Six of these surround the core of a pool robot's brush and do the scrubbing; they wear out, and owners change them by hand. The core is 49 mm in diameter and 272 mm long, with a 1.8 mm wall and six lengthwise slots 4.4 mm wide, 60 degrees apart; neighbouring strips share a slot. From the brush's axis the floor is 39.7 mm away and the nearest edge of the housing 43.8 mm. The brush turns at 85 rpm in both directions in chlorinated water, and should press on the floor with only about 1 N in all, because the robot is nearly weightless there. That makes 360,000 a year, plus spares.

The strip must wipe without lifting the robot, and hold without screws. Soft TPE of 45 Shore A does both. It is injection moulded flat, so the tabs draw straight from the mould, and is bent round the core in fitting.

Three rows of 22 tabs stand 16 mm high on a 2.6 mm back. They reach a radius of 43 mm, which is 3.3 mm past the floor and 0.8 mm short of the housing. Each tab tapers from 1.2 to 0.8 mm, so it bends easily, and 1.5 mm slits let the tabs bend singly. The last five at each end are swept back in steps of 2.4 degrees.

A lip along each edge enters half a slot. It is 0.1 mm thicker than that half, so it grips, and its barb catches 0.8 mm behind the core's wall.

The model, in CadQuery:

```python
"""Brush sleeve strip."""

import math
import cadquery as cq

BRUSH_L, BRUSH_D, SLEEVE_D = 272, 86, 54  # the soft tabs reach 3.3 past the floor, and press on it with about 1 N in all
FIN_ROWS, FIN_TABS, SWEPT_TABS, FIN_SWEEP = 18, 22, 5, 2.4
FIN_T, TAB_H = (1.2, 0.8), (BRUSH_D - SLEEVE_D) / 2  # thickness at root and tip; height
STRIPS = 6
STRIP_HALF, FIN_FIRST = 180 / STRIPS, 26  # degrees from a strip's middle to its edge, and to its first row
FIN_SLIT = 1.5
FIN_STEP, FIN_SWEEPS = (BRUSH_L + FIN_SLIT) / FIN_TABS, [FIN_SWEEP * max(SWEPT_TABS - min(k, FIN_TABS - 1 - k), 0) for k in range(FIN_TABS)]
CORE_D = 49
CORE_WALL = 1.8
CORE_SLOT = 4.4
SLEEVE_GRIP = 0.1


def polar(r, degrees):
    return r * math.cos(math.radians(degrees)), r * math.sin(math.radians(degrees))


def brush_tab():
    """One tab, standing along +x on a strip's outer face."""
    foot, tip = FIN_T[0] / 2, FIN_T[1] / 2
    return (
        cq.Workplane("XY")
        .polyline([(-0.6, -foot), (TAB_H, -tip), (TAB_H, tip), (-0.6, foot)])
        .close()
        .extrude(FIN_STEP - FIN_SLIT)
    )


TAB_PLACES = [(FIN_FIRST - 360 * row / FIN_ROWS - FIN_SWEEPS[k], k * FIN_STEP - BRUSH_L / 2) for row in range(FIN_ROWS // STRIPS) for k in range(FIN_TABS)]  # degrees from a strip's middle, z
SEAM_GAP, LIP_L, LIP_T, LIP_BARB = 0.1, 5, CORE_SLOT / 2 + 0.2, 0.8  # the stretched strip presses its lips onto the slots' edges
SLEEVE_LIP = [(1, SEAM_GAP), (-LIP_L, SEAM_GAP), (-LIP_L, 1.5), (-CORE_WALL - 1, CORE_SLOT / 2 + LIP_BARB), (-CORE_WALL - 0.3, CORE_SLOT / 2 + LIP_BARB),
              (-CORE_WALL - 0.2, LIP_T), (1, LIP_T)]  # from the core's face, and from the seam

base = cq.Workplane("XY", origin=(0, 0, -BRUSH_L / 2))
apex = SEAM_GAP / polar(1, STRIP_HALF)[1]
reach, spread = polar(SLEEVE_D, STRIP_HALF)
wedge = base.polyline([(apex, 0), (apex + reach, -spread), (apex + reach, spread)]).close().extrude(BRUSH_L)
lip = (
    base.polyline([(CORE_D / 2 + x, y) for x, y in SLEEVE_LIP])
    .close()
    .extrude(BRUSH_L)
    .rotate((0, 0, 0), (0, 0, 1), -STRIP_HALF)
)
strip = (
    base.circle(SLEEVE_D / 2)
    .circle(CORE_D / 2 - SLEEVE_GRIP)
    .extrude(BRUSH_L)
    .intersect(wedge)
    .union(lip)
    .union(lip.mirror("XZ"))
)

tab = brush_tab().val()
tabs = [tab.moved(cq.Location((*polar(SLEEVE_D / 2, angle), z), (0, 0, 1), angle)) for angle, z in TAB_PLACES]

result = strip.union(cq.Workplane(obj=cq.Compound.makeCompound(tabs)))
```
